A spring damper pushes down on the lower wishbone of an off-road test vehicle, between the wishbone's two legs. Something has to bridge the legs and carry the damper's clevis.

Datum: the wishbone's pivot axis, x outward, y forward from the wheel's axle.

- The legs are round steel tubes of 28 mm diameter. Their axes run from (0, 32) to (234, -18) and from (0, 188) to (234, 20).
- The clevis stands on top. Its foot is 68 mm along x and 42 along y, 8 mm thick, centred at (93, 68), with M8 x 16 screws at x = 68.1 and 117.9.
- In the hardest bump the damper presses with 9.4 kN.
- The left and right wishbones mirror each other.
- Mud, gravel and rain. Quantity: eight a year.

At x = 93 the legs' axes are 109 mm apart, with the damper nearly midway. A flat plate welded on top of both legs is the shortest bridge, and ties them together where they are bent most.

At the edge of the clevis foot the moment is 4,700 N x 33.5 mm = 157 N m. The plate is 76 mm long there and 7.94 mm thick, so it sees about 197 MPa. That calls for S355 rather than mild steel.

The same thickness gives the M8 screws 8 mm of thread, so no nuts are needed between the legs. The plate reaches 4 mm past the foot at each end. Its slanted edges follow the legs, 5 to 6 mm beyond their axes.

It is cut by laser and tapped. Being flat, one shape turned over fits the other side.

The model, in CadQuery:

```python
"""Damper pad. X and Y run from the brief's datum; Z = 0 is the underside, on top of the legs, 14 above the pivot's axis."""

import math
import cadquery as cq

SIDES = (1, -1)


def sin(degrees):
    return math.sin(math.radians(degrees))


HEAVY = 7.94
TIE_R = 65
TIE_ANGLE = 22.5
ARM = 300
CLEVIS_SCREW = TIE_R * sin(TIE_ANGLE)
CLEVIS_LENGTH = 68
LEGS = {"Trailing leg": (32, -18), "Leading leg": (188, 20)}  # Y at the pivot and at the outer end
BLOCK = 30
BLOCK_GAP = 36
LEG_END = ARM - BLOCK_GAP - BLOCK
DAMPER_X = 93
DAMPER_Y = 68

PAD_HOLES = [(DAMPER_X + s * CLEVIS_SCREW, DAMPER_Y) for s in SIDES]

ends = (DAMPER_X - CLEVIS_LENGTH / 2 - 4, DAMPER_X + CLEVIS_LENGTH / 2 + 4)
edge = lambda name, x, over: (x, LEGS[name][0] + (LEGS[name][1] - LEGS[name][0]) * x / LEG_END + over)

result = (
    cq.Workplane("XY")
    .polyline([*[edge("Trailing leg", x, -5) for x in ends], *[edge("Leading leg", x, 6) for x in ends[::-1]]])
    .close()
    .extrude(HEAVY)
    .edges("|Z")
    .fillet(4)
    .faces(">Z")
    .workplane(origin=(0, 0, 0))
    .pushPoints(PAD_HOLES)
    .hole(8)
)
```
